This piece ties the front and rear beams of a toy robot together round a driven wheel. Datum is its centre, Y along the wheel's axle, Z up. The wheel is 37 mm across and 22 mm wide, centred, with its axis at z = 8. Beams lie on top, pinned upright at x = ±24, y = ±16 (joint plane z = 4). A leg support is pinned to either end, with level pins at y = ±8, z = 0 (joint plane x = ±28). Gears turn beyond y = ±20, and the floor is at z = -10.5.

Pins have 4.8 mm barrels and a 5.75 mm collar that sinks 0.8 mm into each piece; their lips spring to 5.2 mm from 7.1 mm past the joint plane. A child presses them in with 25 N. Other builds need upright and level pins all round, on the 8 mm grid. Indoor use; 20,000 a year.

The wheel passes right through, so the piece is a ring. At the top face the wheel is 2√(18.5² − 4.1²) = 36 mm long. An opening of 40.6 × 24.6 mm leaves 2.3 mm at each end and 1.3 mm at each side.

The bars are 7.4 mm wide and 7.8 mm thick, 55.4 × 39.4 mm overall, which keeps clear of the gears. Twenty holes alternate between upright and level, so neighbours never cut into each other. 25 N at the middle of a long bar gives 25 × 40.6/4 = 254 N mm, on about 19 mm³ at an upright hole: 13 MPa, easy for ABS.

It is injection moulded, parted at mid-thickness, with four slides for the level holes. A slide can't form a counterbore on the inner side, so there the counterbore is an upright groove that the mould halves draw. Level counterbores are 6 mm, which keeps 0.9 mm of wall above and below.

CAD program (build123d, mm):

```python
"""Open frame."""

import math
from functools import cache
from build123d import *

PITCH = 8
BEAM_W, BEAM_T = 7.4, 7.8  # across and along the pin holes
HOLE_D, HOLE_L, SINK_D = 4.85, 6.2, 6.2  # standard brick pin hole: bore at its waist, length between the counterbores, counterbore
CROSSWISE_SINK_D = 6  # keeps 0.9 of wall over a crosswise hole
DRAFT = 0.7
CORE_DRAFT = 1
FRAME_HOLES, FRAME_CORNER_R = (7, 5), 4


def slope(height, angle=DRAFT):
    return height * math.tan(math.radians(angle))


def drafted(outline, thickness):
    """A plate that narrows both ways from its parting plane."""
    with BuildPart() as plate:
        extrude(outline, amount=thickness / 2, taper=DRAFT)
        mirror(about=Plane.XY)
    return plate.part


def turned(points, axis=Axis.Z):
    """A solid of revolution from (radius, height) points; about X they are (x, radius)."""
    with BuildPart() as solid:
        with BuildSketch(Plane.XZ if axis == Axis.Z else Plane.XY):
            with BuildLine():
                Polyline(*points, close=True)
            make_face()
        revolve(axis=axis)
    return solid.part


def block(length, width, height, draft=DRAFT, corner=0):
    """A rib or pocket that narrows as it rises from z = 0."""
    with BuildPart() as solid:
        with BuildSketch():
            RectangleRounded(length, width, corner) if corner else Rectangle(length, width)
        extrude(amount=height, taper=draft)
    return solid.part


@cache
def pin_hole(sink_d=SINK_D, draft=DRAFT):
    """The standard pin hole along Z, with a counterbore at each end."""
    bore, sink, half = HOLE_D / 2, sink_d / 2, HOLE_L / 2
    side = [(0, PITCH / 2), (sink, PITCH / 2), (sink - slope(PITCH / 2 - half, CORE_DRAFT), half), (bore + slope(half, draft), half)]
    return turned([*side, *[(bore, 0)] * (draft > 0), *[(r, -z) for r, z in side[::-1]]])


def groove(length, width):
    """A slot along Z through a beam, drawn half from each face."""
    flare = 2 * slope(PITCH / 2)
    with BuildPart() as slot:
        with Locations(*[Location((0, 0, s * PITCH / 2), (90 + 90 * s, 0, 0)) for s in (-1, 1)]):
            add(block(length + flare, width + flare, PITCH / 2))
    return slot.part


def frame_side_holes():
    """x, y and the turn of each hole through the open frame's sides; turned by 0 it faces -Y."""
    nx, ny = (n // 2 for n in FRAME_HOLES)
    return ([(i * PITCH, s * ny * PITCH, 90 + 90 * s) for s in (-1, 1) for i in range(1 - nx, nx, 2)]
            + [(s * nx * PITCH, j * PITCH, 90 * s) for s in (-1, 1) for j in range(1 - ny, ny, 2)])


@cache
def inward_hole():
    """A pin hole along Y whose inner counterbore, at +Y, is a groove that the mould's halves can draw."""
    with BuildPart() as hole:
        Cylinder(HOLE_D / 2, PITCH, rotation=(90, 0, 0))
        with Locations((0, -(PITCH + HOLE_L) / 4, 0)):
            Cylinder(CROSSWISE_SINK_D / 2, (PITCH - HOLE_L) / 2, rotation=(90, 0, 0))
        with Locations((0, HOLE_L / 2 + 0.6, 0)):
            add(groove(CROSSWISE_SINK_D, 1.2))
    return hole.part


nx, ny = (n // 2 for n in FRAME_HOLES)
upright = [(i * PITCH, s * ny * PITCH) for s in (-1, 1) for i in range(-nx, nx + 1, 2)] + [(s * nx * PITCH, 0) for s in (-1, 1)]
with BuildPart() as frame:
    with BuildSketch(mode=Mode.PRIVATE) as outline:
        RectangleRounded(2 * nx * PITCH + BEAM_W, 2 * ny * PITCH + BEAM_W, FRAME_CORNER_R)
    add(drafted(outline.sketch, BEAM_T))
    with BuildSketch(Plane.XY.offset(-BEAM_T / 2), Plane.XY.offset(BEAM_T / 2).reverse()):
        RectangleRounded(2 * nx * PITCH - BEAM_W + 2 * slope(BEAM_T / 2), 2 * ny * PITCH - BEAM_W + 2 * slope(BEAM_T / 2), 0.6)
    extrude(amount=BEAM_T / 2, taper=DRAFT, mode=Mode.SUBTRACT)
    with Locations(*upright):
        add(pin_hole(), mode=Mode.SUBTRACT)
    with Locations(*[Location((x, y, 0), turn) for x, y, turn in frame_side_holes()]):
        add(inward_hole(), mode=Mode.SUBTRACT)

result = frame.part
```
